Cover and frame of a small engine's pull starter. Datum: crank axis and rim plane; depths run outboard.

- Engine: four M4 bosses on a 67 mm square, faces at 6.5 mm depth; register 87.5 mm across, 3 mm high.
- Reel: 56.6 mm across, 7 to 20 mm deep. Its bore, 13.8 mm at 26.5 mm depth before a 2.4 mm chamfer there, narrows 1.5° a side, and ends at 10 mm.
- Flat spiral spring under the reel: 5 mm strip, 55.4 mm coil, outer end hooked.
- Steel sleeve, 8 mm, stands 4 mm deep on an M5 insert (6.6 mm body, 7.8 mm head 1 mm thick, 9.5 mm long in all) whose top is at 14.2 mm.
- Rope outlet: 13 mm deep, 31.5 mm out and 18 mm aside, turned 8°. Takes a 6.2 mm eyelet and a 14.7 mm handle collar.
- Loads: 320 N sideways on the sleeve, 1 mm deep; 150 N rope pull, 13.7 mm deep.
- Air openings 1,800 mm², none passing 7 mm.
- Depth at most 35 mm; fuel, 80 °C.
- 50,000 a year.

The post decides the strength. The two side loads in line put about 8,700 N mm on its root. At 13.5 mm diameter, cored for the insert, that is 39 MPa before the notch effect, so the root gets a 3 mm radius and a 4.5 mm floor.

Glass-filled PA6 stands the fuel and heat, and at this volume injection moulding makes the whole frame in one shot. The walls slope at 42° so that the mould halves meet in the 25 air slots; only the rope outlet needs a slide. Slots 5.5 mm wide hold back the stones.

The spring lies on low ribs in a round well, with a slot and nose for its hook. A ring wall, 0.9 mm clear of the reel, keeps slack rope in the groove. It is open toward the outlet. Screw pads 3.2 mm thick sit at the bosses' depth, and scoops from outside give room for washer and key. A thin lip centres the rim on the register.

The part in CadQuery (millimetres):

```python
"""Housing, lying engine side up: z runs along the crank axis from the outer face, and the rim plane is at z = 31, so depth = 31 - z."""

import cadquery as cq
from math import cos, hypot, radians, sin, sqrt, tan

DRAFT, FINE_DRAFT, WALL, ROOT_R = 1, 0.6, 2, 0.5
PLAY = 0.3
HOLE_PITCH, HOLE_D = 67, 4.5  # the engine's mounting face: four M4 on a square
HALF_WIDTH, SIDE_R, RIM_Z = 45.5, 156, 31  # bowed sides
SIDE_CENTRE = SIDE_R - HALF_WIDTH
CORNER_R = SIDE_R - hypot(HOLE_PITCH / 2, HOLE_PITCH / 2 + SIDE_CENTRE)  # about the holes
SLOPE, KNEE_Z, KNEE_R = 42, 23.7, 2.5  # the walls lean in from the knee
FLOOR_Z, FLOOR_T = 7.5, 2.5
DOME_R, DOME_FLAT_R, DOME_EDGE_Z = 31.6, 20, 2.4  # the outer face is raised over the rewind spring's well
LIP, LEDGE, LEDGE_Z = 1.6, 1, 28
PANEL_LENGTH, PANEL_T, CORNER_T = 55, 2.3, 1.7  # the vent panels are thicker than the corners
VENTS, VENT_PITCH, VENT_W, VENT_Z, VENT_INSET = 7, 7.5, 5.5, 26.4, 13
PAD_R, PAD_Z, PAD_T = 6.4, 24.5, 3.2
SCOOP_R = 4.6  # room for washer and key under each pad
RING_R, RING_T, RING_Z = 29.2, 1.9, 21
RING_GAP, RING_LEAD = (-58, -6), -72  # the ring wall is open between these angles, and eased from the third, to pass the rope
RIB_T, RIB_START, RIB_CORNER, RIB_Y, RAMP_X = 1.4, -84, (27.4, -25.9), -4, (7, 12.5)  # the ribs round the outlet
PILLARS = ((31.4, RING_GAP[0], 3.6, LEDGE_Z), (30.9, RING_GAP[1], 2.4, LEDGE_Z), (30.9, RIB_START, 2.4, RING_Z),
           (31, -62, 1.8, RING_Z))  # radius, angle, diameter, top; the last fills the slit between ring wall and rib
WELL_R, WELL_Z, WELL_TOP = 28, 4.5, 10.7  # holds the rewind spring, with the reel's flange as its lid
BED_Z, BED_R, BED_RIBS = 5.7, 11.5, 12  # the spring lies on ribs
POST_D, POST_Z, POST_DRAFT, POST_ROOT_R = 13.5, 20.8, 1.5, 3  # its root and the thick floor take the bending from the side loads
SPIGOT_L, SPIGOT_PLAY = 4, 0.05  # the sleeve stands in the post, on the insert's head
OUTLET_AT, OUTLET_ANGLE = (31.5, -18, 18), -8
OUTLET = cq.Location(OUTLET_AT, (0, 0, 1), OUTLET_ANGLE)  # on the boss's face; x runs along the rope
BOSS_R, BOSS_EDGE, BOSS_BLEND, BOSS_END = 9.7, 2.5, 1.5, 3.5
SOCKET_R, SOCKET_L = 7.5, 11  # takes the handle's stem
STRIP_T = 0.35
SPIRAL_R = WELL_R - 0.3
HOOK_R, HOOK_LEG, HOOK_GAP, HOOK_SLOT, HOOK_BOSS_R = 1.2, 1.5, 1.1, 4.4, 4  # the spring's outer end is annealed and turned right back
HOOK_PIN_D, HOOK_SEAT = 2 * HOOK_R - STRIP_T - PLAY, 0.1  # the nose stands toward the hook's crown
SPIRAL = cq.Location((0, 0, 0), (0, 0, 1), 45)  # the outer hook lies toward a corner
OUTER_HOOK = SPIRAL * cq.Location((SPIRAL_R + HOOK_R, -HOOK_SEAT, 0), (0, 0, 1), 180)
SLEEVE_Z = POST_Z - SPIGOT_L
SLEEVE_D = 8
EYELET_D = 6.2
EYELET_BEND_R = 0.8
EYELET_GRIP, EYELET_RECESS_D = 2.7, 8.4  # its outer end is flared in a recess, where the handle can't strike it
INSERT_D = 6.6
INSERT_HEAD_T = 1


def polar(r, angle):
    return r * cos(radians(angle)), r * sin(radians(angle))


def lean(height, angle=DRAFT):
    return height * tan(radians(angle))


def level(z):
    return cq.Workplane("XY", origin=(0, 0, z))


def loft(*outlines):
    return cq.Workplane(obj=cq.Solid.makeLoft([outline.val() for outline in outlines], True))


def drafted(outlines, height, draft):
    """A solid on each outline, which narrows toward its far end, or widens if the draft is negative."""
    solids = []
    for wire in outlines.vals():
        end = wire.offset2D(-lean(abs(height), draft), "intersection")[0].translate(cq.Vector(0, 0, height))
        solids.append(cq.Solid.makeLoft([wire, end], True))
    return cq.Workplane().newObject(solids)


def bowed_square(z, inset=0.0):
    """The rim's outline, or one parallel to it."""
    scale = (SIDE_R - inset) / (SIDE_R - CORNER_R)
    x, y = (HOLE_PITCH / 2 + SIDE_CENTRE) * scale - SIDE_CENTRE, HOLE_PITCH / 2 * scale  # where side and corner meet
    side = HALF_WIDTH - inset
    corner = HOLE_PITCH / 2 + (CORNER_R - inset) * cos(radians(45))
    return (
        level(z)
        .moveTo(x, -y)
        .threePointArc((side, 0), (x, y))
        .threePointArc((corner, corner), (y, x))
        .threePointArc((0, side), (-y, x))
        .threePointArc((-corner, corner), (-x, y))
        .threePointArc((-side, 0), (-x, -y))
        .threePointArc((-corner, -corner), (-y, -x))
        .threePointArc((0, -side), (y, -x))
        .threePointArc((corner, -corner), (x, -y))
        .close()
    )


def dish(band_wall=0.0, slope_wall=0.0, floor_z=FLOOR_Z - FLOOR_T):
    """An upright band over four sloping sides: the housing's outside, or the room inside these walls."""
    foot_r = SIDE_R - lean(KNEE_Z - floor_z, SLOPE) - slope_wall / cos(radians(SLOPE))
    body = loft(bowed_square(RIM_Z, band_wall), bowed_square(floor_z, band_wall + lean(RIM_Z - floor_z)))
    cone = cq.Workplane(obj=cq.Solid.makeCone(
        foot_r, foot_r + lean(RIM_Z + 1, SLOPE), RIM_Z + 1, cq.Vector(0, SIDE_CENTRE, floor_z)))
    for side in range(4):
        body = body.intersect(cone.rotate((0, 0, 0), (0, 0, 1), 90 * side))
    return body


def corner_slots(z, radius):
    """Four slots that run outward from the mounting holes."""
    return level(z).polarArray(hypot(HOLE_PITCH, HOLE_PITCH) / 2 + radius, 45, 360, 4).slot2D(4 * radius, 2 * radius)


def hook_room(z, length, ease=0.0):
    """Room for a hook of the rewind spring, round a nose at the origin: its crown lies toward +y, and its leg on the -x side."""
    nose_r = HOOK_PIN_D / 2 - ease
    left = -HOOK_PIN_D / 2 - HOOK_GAP - ease
    right = left + HOOK_SLOT + 2 * ease
    leg_end = -HOOK_LEG - PLAY - ease
    return (
        level(z)
        .moveTo(left, leg_end)
        .lineTo(-nose_r, leg_end)
        .lineTo(-nose_r, 0)
        .threePointArc((0, nose_r), (sqrt(nose_r**2 - ease**2), -ease))
        .lineTo(right, -ease)
        .lineTo(right, length + ease)
        .lineTo(left, length + ease)
        .close()
    )


def ring_wall():
    """Keeps the rope on the reel. It is solid here: the well is sunk into it."""
    ring = level(FLOOR_Z).circle(RING_R + RING_T).extrude(RING_Z - FLOOR_Z, taper=DRAFT)
    # boss round the spring's outer hook, and a slot over it
    boss = level(FLOOR_Z).pushPoints([OUTER_HOOK]).circle(HOOK_BOSS_R).extrude(WELL_TOP - FLOOR_Z, taper=DRAFT)
    slot = level(WELL_TOP).pushPoints([OUTER_HOOK]).rect(2 * HOOK_BOSS_R, HOOK_SLOT + 2 * PLAY)
    gap = level(WELL_TOP).polyline([
        polar(RING_R, RING_LEAD), polar(RING_R + RING_T / 2, RING_GAP[0]), *(polar(HALF_WIDTH, angle) for angle in RING_GAP),
        polar(WELL_R, RING_GAP[1])]).close()
    return ring.union(boss).cut(drafted(slot, RING_Z, -FINE_DRAFT)).cut(drafted(gap, RING_Z, -FINE_DRAFT))


def well():
    """The room round the post: for the rewind spring below, and for the reel above."""
    room = (
        cq.Workplane("XZ")
        .polyline([
            (POST_D / 2, WELL_Z), (WELL_R - lean(WELL_TOP - WELL_Z, FINE_DRAFT), WELL_Z), (WELL_R, WELL_TOP), (RING_R, WELL_TOP),
            (RING_R + lean(RING_Z - WELL_TOP), RING_Z), (0, RING_Z), (0, POST_Z),
            (POST_D / 2 - lean(POST_Z - WELL_Z, POST_DRAFT), POST_Z)])
        .close()
        .revolve(360, (0, 0, 0), (0, 1, 0))
    )
    room = room.edges("<Z").edges(cq.selectors.RadiusNthSelector(0)).fillet(POST_ROOT_R)
    room = room.edges("<Z").edges(cq.selectors.RadiusNthSelector(-1)).fillet(ROOT_R)
    bed = (
        level(BED_Z)
        .polarArray(BED_R, 180 / BED_RIBS, 360, BED_RIBS)
        .rect(RING_R - BED_R, WALL, centered=(False, True))
    )
    hook = loft(
        hook_room(BED_Z, HOOK_SLOT / 2),
        hook_room(WELL_TOP, HOOK_SLOT / 2, lean(WELL_TOP - BED_Z, FINE_DRAFT)),
    )
    return room.cut(drafted(bed, -BED_Z, -DRAFT)).union(cq.Workplane(obj=hook.val().moved(OUTER_HOOK)))


def outlet_ribs():
    start, half = polar(RING_R + RING_T - RIB_T / 2, RIB_START), RIB_T / 2
    slope = (RIB_CORNER[1] - start[1]) / (RIB_CORNER[0] - start[0])
    rise = half * hypot(1, slope)
    long_rib = level(LEDGE_Z).polyline([
        (start[0], start[1] - rise),
        (RIB_CORNER[0] - half, RIB_CORNER[1] - slope * half - rise),
        (RIB_CORNER[0] - half, -HALF_WIDTH),
        (RIB_CORNER[0] + half, -HALF_WIDTH),
        (RIB_CORNER[0] + half, RIB_CORNER[1] + slope * half + rise),
        (start[0], start[1] + rise)]).close()
    short_rib = (
        level(LEDGE_Z)
        .moveTo(RING_R + RING_T, RIB_Y)
        .rect(HALF_WIDTH - RING_R, RIB_T, centered=(False, True))
    )
    ramp = (
        cq.Workplane("XZ")
        .polyline([(0, RING_Z), (RAMP_X[0], RING_Z), (RAMP_X[1], LEDGE_Z), (0, LEDGE_Z)])
        .close()
        .extrude(HALF_WIDTH)
    )
    ribs = drafted(long_rib, -LEDGE_Z, -FINE_DRAFT).cut(ramp).union(drafted(short_rib, -LEDGE_Z, -FINE_DRAFT))
    for radius, angle, diameter, top in PILLARS:
        ribs = ribs.union(cq.Workplane(obj=cq.Solid.makeCone(
            diameter / 2 + lean(top, FINE_DRAFT), diameter / 2, top, cq.Vector(*polar(radius, angle), 0))))
    return ribs


def outlet_boss():
    """Round on top, with sides that run down to the wall, and a face that leans for draft."""
    shoulder, foot = polar(BOSS_R, 2 * DRAFT), (BOSS_R + lean(RIM_Z / 2, 2 * DRAFT), -RIM_Z / 2)
    boss = (
        cq.Workplane("YZ")
        .moveTo(*shoulder)
        .threePointArc((0, BOSS_R), (-shoulder[0], shoulder[1]))
        .lineTo(-foot[0], foot[1])
        .lineTo(*foot)
        .close()
        .extrude(2 * BOSS_R)
        .faces("<X")
        .edges("not <Z")
        .fillet(BOSS_EDGE)
    )
    return cq.Workplane(obj=boss.val().moved(OUTLET * cq.Location((0, 0, 0), (0, 1, 0), FINE_DRAFT)))


def outlet_core():
    """The handle's socket, and the eyelet's recess and hole."""
    hole_r = EYELET_D / 2 + 0.1
    core = (
        cq.Workplane("XY")
        .moveTo(-0.2, 0)
        .lineTo(-0.2, hole_r)
        .lineTo(EYELET_GRIP - EYELET_BEND_R, hole_r)
        .tangentArcPoint((EYELET_BEND_R, EYELET_BEND_R))
        .lineTo(EYELET_GRIP, EYELET_RECESS_D / 2)
        .lineTo(BOSS_END, EYELET_RECESS_D / 2)
        .lineTo(BOSS_END, SOCKET_R)
        .lineTo(BOSS_END + SOCKET_L, SOCKET_R + lean(SOCKET_L))
        .lineTo(BOSS_END + SOCKET_L, 0)
        .close()
        .revolve(360, (0, 0, 0), (1, 0, 0))
    )
    return cq.Workplane(obj=core.val().moved(OUTLET))


def housing_room():
    """The hollow of the housing, round all that stands in it."""
    room = dish(LIP, CORNER_T, FLOOR_Z)
    for size in ((PANEL_LENGTH, SIDE_R), (SIDE_R, PANEL_LENGTH)):
        room = room.cut(drafted(level(LEDGE_Z).rect(*size), -LEDGE_Z, -FINE_DRAFT))

    # the outlet's boss is blended into its panel
    panels, boss = dish(LIP + LEDGE, PANEL_T, FLOOR_Z), outlet_boss()
    skins = panels.shells().val(), boss.shells().val()

    def on_both_skins(edge):
        middle = cq.Vertex.makeVertex(*edge.positionAt(0.5).toTuple())
        return all(skin.distance(middle) < 0.01 for skin in skins)

    panels = panels.cut(boss).edges().filter(on_both_skins).fillet(BOSS_BLEND)

    return (
        room.union(panels)
        .cut(drafted(corner_slots(PAD_Z, PAD_R), -PAD_Z, -DRAFT))
        .cut(ring_wall())
        .union(well())
        .cut(outlet_ribs())
        .cut(boss)
    )


def vent(z, y, ease=0.0):
    """The outline of a vent in the +x side."""
    inner_r, half = SIDE_R - VENT_INSET - ease, VENT_W / 2 + ease
    outer_x = HALF_WIDTH + 1 + ease
    low, middle, high = ((sqrt(inner_r**2 - v**2) - SIDE_CENTRE, v) for v in (y - half, y, y + half))
    return (
        level(z)
        .moveTo(outer_x, y - half)
        .lineTo(outer_x, y + half)
        .lineTo(*high)
        .threePointArc(middle, low)
        .close()
    )


def housing_outside():
    """The housing's outer form, with the scoops, holes and vents that are sunk into it."""
    housing = dish().edges().filter(lambda edge: edge.BoundingBox().zmax < PAD_Z).fillet(KNEE_R)
    dome = (
        cq.Workplane("XZ")
        .polyline([(0, 0), (DOME_FLAT_R, 0), (DOME_R, DOME_EDGE_Z), (DOME_R + lean(WELL_TOP), WELL_TOP), (0, WELL_TOP)])
        .close()
        .revolve(360, (0, 0, 0), (0, 1, 0))
        .edges(cq.selectors.NearestToPointSelector((0, 0, DOME_EDGE_Z)))
        .fillet(KNEE_R)
    )
    holes = level(PAD_Z - PAD_T).rarray(HOLE_PITCH, HOLE_PITCH, 2, 2).circle(HOLE_D / 2).extrude(PAD_T)
    vents = cq.Workplane()
    for side in range(4):
        for k in range(VENTS // 2 if side == 0 else 0, VENTS):  # the outlet takes the place of three
            y = (k - VENTS // 2) * VENT_PITCH
            opening = loft(vent(VENT_Z, y), vent(0, y, lean(VENT_Z, FINE_DRAFT)))
            vents = vents.add(opening.rotate((0, 0, 0), (0, 0, 1), 90 * side))
    return (
        housing.union(dome)
        .cut(drafted(corner_slots(PAD_Z - PAD_T, SCOOP_R), -PAD_Z, -DRAFT))
        .cut(holes)
        .cut(vents)
    )


def post_hole():
    """A seat for the sleeve, and the insert's hole, which goes on to the floor and cores the root."""
    seat_z, seat_r = SLEEVE_Z - INSERT_HEAD_T, (SLEEVE_D + SPIGOT_PLAY) / 2
    return (
        cq.Workplane("XZ")
        .polyline([
            (0, FLOOR_T),
            (INSERT_D / 2 - lean(SLEEVE_Z - FLOOR_T, FINE_DRAFT), FLOOR_T),
            (INSERT_D / 2 - lean(INSERT_HEAD_T, FINE_DRAFT), seat_z),
            (seat_r, seat_z),
            (seat_r + lean(SPIGOT_L + INSERT_HEAD_T, FINE_DRAFT), POST_Z),
            (0, POST_Z)])
        .close()
        .revolve(360, (0, 0, 0), (0, 1, 0))
        .edges("<Z")
        .edges("%CIRCLE")
        .fillet(2 * ROOT_R)
    )


result = housing_outside().cut(housing_room()).cut(outlet_core()).cut(post_hole())
```
